Fitters open this cover to reach the belts and circuit board of an outdoor turret, and it must close again to IP66; the yearly need is 300. Taking the midpoint between the two lower screws on the body's flat seam as datum, the body offers M5 threads 77 mm either side at 0 and 164 mm height, round a mouth 164 mm wide that runs from -7 to 171 mm and narrows to 138 mm below 8 and above 156 mm, to leave a lobe of metal for each thread, and its outside there is 180 mm wide and about 193 mm high. Pulleys project 17 mm behind the seam, a 1.5 mm foam gasket lies between and must be squeezed to 1 mm, and a rating plate fixes outside with two M3 screws 62 mm apart, 39 mm up.

The cover is a deep shell that has to continue the body's rounded outside, so it is sand cast in the same A356, with 2 degrees of draft from the seam and a 4.5 mm wall, which thickens to about 8 mm at the seam along the sides and bottom and thins to 2.7 mm between the screws' counterbores and the inside. It stands about 31 mm deep, which clears the pulleys.

Foam seals only if it is squeezed evenly. Four bosses, 9 mm across, stand 1 mm above the relieved seam round the screws and meet the body metal to metal, so the gasket ends at 1 mm however hard the screws are pulled. The screws sit in 11 mm counterbores with 5 mm of metal under their heads, which lets short M5 screws do.

A raised flat pad gives the rating plate a seat on the curved back and runs out into the skin at its top. Its two M3 holes are blind, with bosses inside behind them, so no screw opens a way for water.

The part in CadQuery (millimetres):

```python
"""Rear cover. x runs to the rear and z up, from the point where the turret's upright pan axis meets its pedestal's underside; the brief's datum lies at (40, 0, 78)."""

from math import cos, radians, sin, tan
import cadquery as cq

TILT_X, TILT_Z = -20, 206  # tilt axis, from the pan axis and the pedestal's underside
CLEAR = {3: 3.4, 4: 4.5, 5: 5.5, 8: 9}
DEEP = {"spindle": 11, "cover": 14, "gear plate": 14, "cradle": 15.5, "cap": 12, "foot": 9.5, "shield": 8.5, "sheet": 6.5, "tray": 9.5, "riser": 12.5, "laser": 8, "clamp": 13, "reader": 8}  # blind tapped holes, by what they hold
GASKET_GAP = 1
STOP_BOSS_D = 9
CAST_DRAFT = 2
SKIN = [(-54, -143, 20), (-80, -72, 60), (-79, 61, 44), (28, 61, 60), (62, 51, 20), (85, 10, 90), (91, -56, 90), (80, -143, 20)]
SKIN_STATIONS = [(0, 0), (84, 2.2), (90, 18)]  # half width, and how far the side view has drawn in there
BODY_Y, WALL, EDGE_R, BEVEL_R = SKIN_STATIONS[-1][0], 4.5, 6, 20
SEAM_X = 40
MOUTH_Y = 82
MOUTH_Z = (71, 249)
LOBE_D = 16
COVER_SCREWS = [(side * 77, z) for side in (-1, 1) for z in (78, 242)]
COVER_SEAT = 4
COVER_BORE = 11
REAR_PAD, REAR_PAD_Z, REAR_PAD_X, PAD_RAMP = (130, 72), 133, 72, (138, 12)  # from this height and at this angle the pad runs out into the cover
ACCESS_Z = 117
ACCESS_SCREWS = 62


def rounded(corners):
    """A closed wire through corners (x, y, radius)."""
    face = cq.Face.makeFromWires(cq.Wire.makePolygon([cq.Vector(x, y, 0) for x, y, _ in corners], close=True))
    for x, y, radius in corners:
        if radius:
            corner = min(face.Vertices(), key=lambda v: (v.Center() - cq.Vector(x, y, 0)).Length)
            face = face.fillet2D(radius, [corner])
    return face.outerWire()


def mirrored(half):
    """The corners of an outline that is symmetric about y, from those of its right half."""
    return [*half, *((-x, y, r) for x, y, r in reversed(half))]


def drawn_in(corners, inset, least=2):
    """The corners of a convex clockwise outline whose sides have moved in by inset."""
    points, out = [cq.Vector(x, y, 0) for x, y, _ in corners], []
    for k, point in enumerate(points):
        a, b = [(q - p).normalized().cross(cq.Vector(0, 0, 1)) for p, q in ((points[k - 1], point), (point, points[(k + 1) % len(points)]))]
        moved = point + (a + b) * (inset / (1 + a.dot(b)))
        out.append((moved.x, moved.y, max(corners[k][2] - inset, least)))
    return out


COVER_X = SEAM_X + GASKET_GAP


def across(corners, stations):
    """A side view lofted across the body, drawn in at each station. The body's casting parts on y = 0; this cover's parts at its seam."""
    both = [(-y, inset) for y, inset in stations[:0:-1]] + stations
    wires = [
        rounded(drawn_in(corners, inset)).moved(cq.Location(cq.Plane.named("XZ", origin=(TILT_X, y, TILT_Z))))
        for y, inset in both
    ]
    return cq.Workplane(obj=cq.Solid.makeLoft(wires, True))


def skin():
    """The outside of body and rear cover."""
    solid = across(SKIN, SKIN_STATIONS)
    for y, radius in ((SKIN_STATIONS[1][0], EDGE_R), (BODY_Y, BEVEL_R)):
        solid = solid.edges().filter(lambda e: abs(abs(e.Center().y) - y) < 0.01 and e.BoundingBox().ylen < 0.01).fillet(radius)
    return solid


def room():
    (_, _), (y1, inset1), (y2, inset2) = SKIN_STATIONS
    return across(SKIN, [(0, WALL), (y1 - WALL - 2, inset1 + WALL), (y1 - WALL + 1.5, inset1 + WALL + 3), (y2 - WALL, inset2)])


def mouth(inset=0):
    """The rear opening, which leaves a lobe in each corner for the cover's screws."""
    (low, high), (y, bottom), (_, top), lobe = MOUTH_Z, COVER_SCREWS[2], COVER_SCREWS[3], LOBE_D / 2 + inset
    wide, near = MOUTH_Y - inset, y - lobe
    return rounded(mirrored([(near, low + inset, 3), (near, bottom + lobe, lobe), (wide, bottom + lobe, 3), (wide, top - lobe, 3), (near, top - lobe, lobe), (near, high - inset, 3)]))


ACCESS_HOLES = [(side * ACCESS_SCREWS / 2, ACCESS_Z) for side in (-1, 1)]


def rear_pad(inset):
    x, (ramp_z, ramp_angle) = REAR_PAD_X - inset, PAD_RAMP
    outline = cq.Sketch().rect(REAR_PAD[0] - 2 * inset, REAR_PAD[1] - 2 * inset).vertices().fillet(9 - inset).reset()
    pad = (
        cq.Workplane(cq.Plane((x, 0, REAR_PAD_Z), (0, 1, 0), (-1, 0, 0)))
        .placeSketch(outline)
        .extrude(20, taper=-8)
    )
    if not inset:
        pad = pad.faces(">X").edges().fillet(2)
    slope = (cos(radians(ramp_angle)), 0, sin(radians(ramp_angle)))
    above = cq.Workplane(cq.Plane((x, 0, ramp_z), (0, 1, 0), slope)).rect(200, 200).extrude(50)
    return pad.cut(above)


def cover_outside():
    """Cut from the same skin, with draft from its seam."""
    low, high = TILT_Z + SKIN[0][1], 300
    draft = (COVER_X - SEAM_X + 2) * tan(radians(CAST_DRAFT))
    wedge = (
        cq.Workplane("YZ", origin=(COVER_X, 0, (low + high) / 2))
        .rect(2 * (BODY_Y - draft), high - low - 2 * draft)
        .extrude(60, taper=CAST_DRAFT)
    )
    return skin().intersect(wedge).union(rear_pad(0))


def cover_room():  # with two bosses for the rating plate's screws
    throat = cq.Solid.makeLoft(
        [mouth(inset).moved(cq.Location(cq.Plane.named("YZ", origin=(x, 0, 0)))) for x, inset in ((SEAM_X - 5, -0.3), (SEAM_X + 35, 1.8))],
        True,
    )
    hollow = room().intersect(cq.Workplane(obj=throat)).union(rear_pad(WALL))
    for y, z in ACCESS_HOLES:
        boss = cq.Solid.makeCone(8 / 2, 11 / 2, 9, cq.Vector(REAR_PAD_X - 10, y, z), cq.Vector(1, 0, 0))
        hollow = hollow.cut(cq.Workplane(obj=boss))
    return hollow


# they seat on the body and set the gasket's squeeze
stop_bosses = (
    cq.Workplane("YZ", origin=(SEAM_X, 0, 0))
    .pushPoints(COVER_SCREWS)
    .circle(STOP_BOSS_D / 2)
    .extrude(GASKET_GAP)
)

cover = (
    cover_outside()
    .cut(cover_room())
    .union(stop_bosses)
    .copyWorkplane(cq.Workplane("YZ", origin=(REAR_PAD_X, 0, 0)))
    .pushPoints(COVER_SCREWS)
    .cboreHole(CLEAR[5], COVER_BORE, REAR_PAD_X - COVER_X - COVER_SEAT)
    .pushPoints(ACCESS_HOLES)
    .hole(3, DEEP["sheet"])
)

result = cover
```
